- Closes the service opening behind a robot's shoulder drive. It comes off whenever board or brake need work.
- Datum: joint axis as z, from the housing's open mouth; x along the arm.
- Seat: a flat at z = 103, and an upright arch at x = 64 that leans 3° toward the arm as it rises. They meet in an 8 mm radius.
- A soft gasket lies between, 0.8 mm thick when correctly squeezed.
- M3 threads in the seat at (-39.5, ±36.5) and (52, ±19). Each lies in a pocket 1.5 mm deep: Ø6 at the front pair, Ø6.5 at the rear.
- The drive's highest screws reach z = 125 at (20, ±34).
- The outside continues a Ø120 barrel and a 64 mm wide arm with its face at z = 131.
- IP54, wiped daily, painted. No structural load.
- 500 a year.

It is a thin domed shell with bosses inside and no load to carry, so it is injection moulded in PC-ABS, which is tough and takes paint. The walls are 2.5 mm and lean 1.4° so that the part leaves the mould.

Four bosses carry M3 screws with 14.5 mm of grip. Their heads sit in wells, and 1.4 mm webs tie the bosses to the wall. The rear wells break out through the sloping dome; their lips end on a land up to 0.8 mm wide, because a feather edge would fill badly and chip.

A Ø5.92 stop under each boss passes through the gasket to the bottom of its pocket. The stops set the squeeze, however hard the screws are tightened. The front pair fits closely and holds the cover against the upright arch. The rear pair has 0.58 mm of play for the moulding's scatter.

CAD program (CadQuery, mm):

```python
"""Lower hub cover."""

import math
import cadquery as cq


class UpperBar:
    wide, deep, edge = 64, 90, 28


class LowerHub:
    """Lower hub"""

    bar = UpperBar
    d, top, flare, cheek, throat, seam = 120, 131, 40, 18, 22, 102
    parting, cover_end = 103, 64
    bosses = ((-39.5, 36.5), (52, 19))
    well_lip = (136, 118)


DRAFT, CROWN = 0.025, 750  # lean of the covers' walls; an arm's outer and under faces fall by y squared over CROWN
COVER_WALL = 2.5
GASKET_T = 0.8
COVER_CORNER = 8
COVER_LEAN = 3
BOSS_D = 10
WELL_D = 7
COVER_GRIP = 13
COVER_WEB = 1.4
LUG_L = 30
LIP_OVAL = (3.2, 9)  # half axes of the cut that blunts a rear well's lip; well_lip is the way in which that lip looks, and its height
STOP_D = 6
STOP_SUNK = 1.5
STOP_PLAY = 0.08


def blend(a, b, reach):
    """The larger of two distances, rounded off where they come within reach of each other."""
    return max(a, b) + reach * max(1 - abs(a - b) / reach, 0) ** 3 / 6


def outside_head(h, x, y, z, wall):
    """How far a point lies outside a head: barrel and arm, the flare between them, and the crowned outer face."""
    under, crown, full = h.top - h.bar.deep, y * y / CROWN, 2.3
    down = min(max((under + 25 - z) / (25 + h.throat), 0), 1)
    reach = h.cheek + (h.throat - h.cheek) * down * down * (3 - 2 * down)
    arm = blend(blend(abs(y) - h.bar.wide / 2, under - z + crown, h.bar.edge - wall) + wall, reach - x * (reach + 10) / 20, 10)
    u, v = max(1 - (math.hypot(x, y) - h.d / 2 + wall) / h.flare, 1e-6), max(1 - arm / reach, 1e-6)
    n = (u**full + v**full) ** (1 / full)
    side = (1 - n) / math.hypot((u / n) ** (full - 1) / h.flare, (v / n) ** (full - 1) / reach)
    return blend(side + DRAFT * blend(z - h.top + 42, 0, 16), z - h.top + crown + wall, h.bar.edge - 1.5 * wall)


def fan_section(h, wall, angle, count=28):
    """Half of the section in a plane that fans from the mouth (0 degrees) to the end of the side leg (90), closed along the middle."""
    end, middle = h.seam, h.top - h.bar.deep / 2
    cos, sin = math.cos(math.radians(angle)), math.sin(math.radians(angle))

    def edge(start, along, across):
        far, step = 0, 4
        while step > 1e-5:
            s = start + along * (far + step)
            spot = end - cos * s, across * (far + step), sin * s
            far, step = (far + step, step) if outside_head(h, *spot, wall) < 0 else (far, step / 2)
        return start + along * far, across * far

    inside = min(end / max(cos, 1e-9), middle / max(sin, 1e-9))
    near, far = edge(inside, -1, 0)[0], edge(inside, 1, 0)[0]
    centre = (near + far) / 2
    stretch = (far - centre) / edge(centre, 0, 1)[1]
    spots = [edge(centre, -stretch * math.cos(math.pi * k / count), math.sin(math.pi * k / count)) for k in range(count + 1)]
    ways = [cq.Vector(0, spots[1][1], 0), cq.Vector(0, -spots[-2][1], 0)]
    points = [cq.Vector(end - cos * s, y, sin * s) for s, y in spots]
    spline = cq.Edge.makeSpline(points, tangents=ways, parameters=list(range(count + 1)), scale=False)
    return cq.Wire.assembleEdges([spline, cq.Edge.makeLine(points[-1], points[0])])


def skin(h, wall=0):
    """A housing's outer body, lofted through its sections; with wall, the room inside."""
    loft = cq.Solid.makeLoft([fan_section(h, wall, 2.5 * k) for k in range(37)])
    half = max(loft.Faces(), key=lambda f: f.Area())  # the outer face, without the flat middle and ends
    faces = [half, half.mirror("XZ")]
    rims = [e for f in faces for e in f.Edges()]
    mouth = sorted(rims, key=lambda e: e.Center().z)[:2]
    leg = sorted(rims, key=lambda e: e.Center().x)[-2:]
    caps = [cq.Face.makeFromWires(cq.Wire.assembleEdges(rim)) for rim in (mouth, leg)]
    return cq.Workplane(obj=cq.Solid.makeSolid(cq.Shell.makeShell(faces + caps)))


def cover_zone(h, lift=0):
    """All that lies over a housing's cover seat, lifted off it."""
    end, z, high = h.cover_end - lift, h.parting + lift, h.d
    return (
        cq.Workplane("XZ")
        .polyline([(-h.d, z), (end, z), (end + high * math.tan(math.radians(COVER_LEAN)), z + high), (-h.d, z + high)])
        .close()
        .extrude(h.d, both=True)
        .edges("|Y").edges("<Z").edges(">X")
        .fillet(COVER_CORNER - lift)
    )


def boss_places(h):
    return [(x, side * y) for x, y in h.bosses for side in (1, -1)]


def toward_wall(h):
    return [(x, side * (y + LUG_L / 2)) for x, y in h.bosses for side in (1, -1)]


def cover_room(h):
    """The hollow under a cover, round its four drafted bosses and the webs that tie them to the wall."""
    seat = cq.Workplane("XY", origin=(0, 0, h.parting))
    boss = cq.Solid.makeCone(BOSS_D / 2 - 0.4, BOSS_D / 2 + 0.8, 65)
    bosses = seat.pushPoints(boss_places(h)).eachpoint(lambda place: boss.moved(place))
    webs = seat.pushPoints(toward_wall(h)).rect(COVER_WEB, LUG_L).extrude(60, taper=-0.6)
    return skin(h, COVER_WALL).cut(bosses).cut(webs)


def screw_wells(h):
    well = (
        cq.Workplane("XZ")
        .polyline([
            (0, -STOP_SUNK - 1), (3.4 / 2, -STOP_SUNK - 1), (3.8 / 2, COVER_GRIP),
            ((WELL_D - 0.4) / 2, COVER_GRIP), ((WELL_D + 1.6) / 2, 70), (0, 70),
        ])
        .close()
        .revolve(360, (0, 0, 0), (0, 1, 0))
        .val()
    )
    return (
        cq.Workplane("XY", origin=(0, 0, h.parting))
        .pushPoints(boss_places(h))
        .eachpoint(lambda place: well.moved(place))
    )


def well_lips(h):
    """The rear wells leave the dome at a slant of about 20 degrees. Their lips end on a land of up to 0.8 in place of a feather edge"""
    (x, y), (angle, z) = h.bosses[0], h.well_lip
    cut = cq.Workplane("YZ", origin=(0, 0, z + LIP_OVAL[1])).ellipse(*LIP_OVAL).extrude(WELL_D)
    left, right = [
        cut.rotate((0, 0, 0), (0, 0, 1), side * angle).translate((x, side * y, 0)) for side in (1, -1)
    ]
    return left.add(right)


def cover_stops(h):
    """Under each boss, through the gasket and into the lug; their ends set the squeeze on the flat. The front pair draws the cover toward the seat's upright arch and holds it there,
    and the rear pair has room for the moulding's scatter."""
    return (
        cq.Workplane("XY", origin=(0, 0, h.parting - STOP_SUNK))
        .pushPoints(boss_places(h))
        .circle((STOP_D - STOP_PLAY) / 2)
        .extrude(STOP_SUNK + GASKET_T)
        .faces("<Z").edges()
        .chamfer(0.4)
    )


h = LowerHub

result = (
    skin(h)
    .intersect(cover_zone(h, GASKET_T))
    .cut(cover_room(h))
    .union(cover_stops(h))
    .cut(screw_wells(h))
    .cut(well_lips(h))
)
```
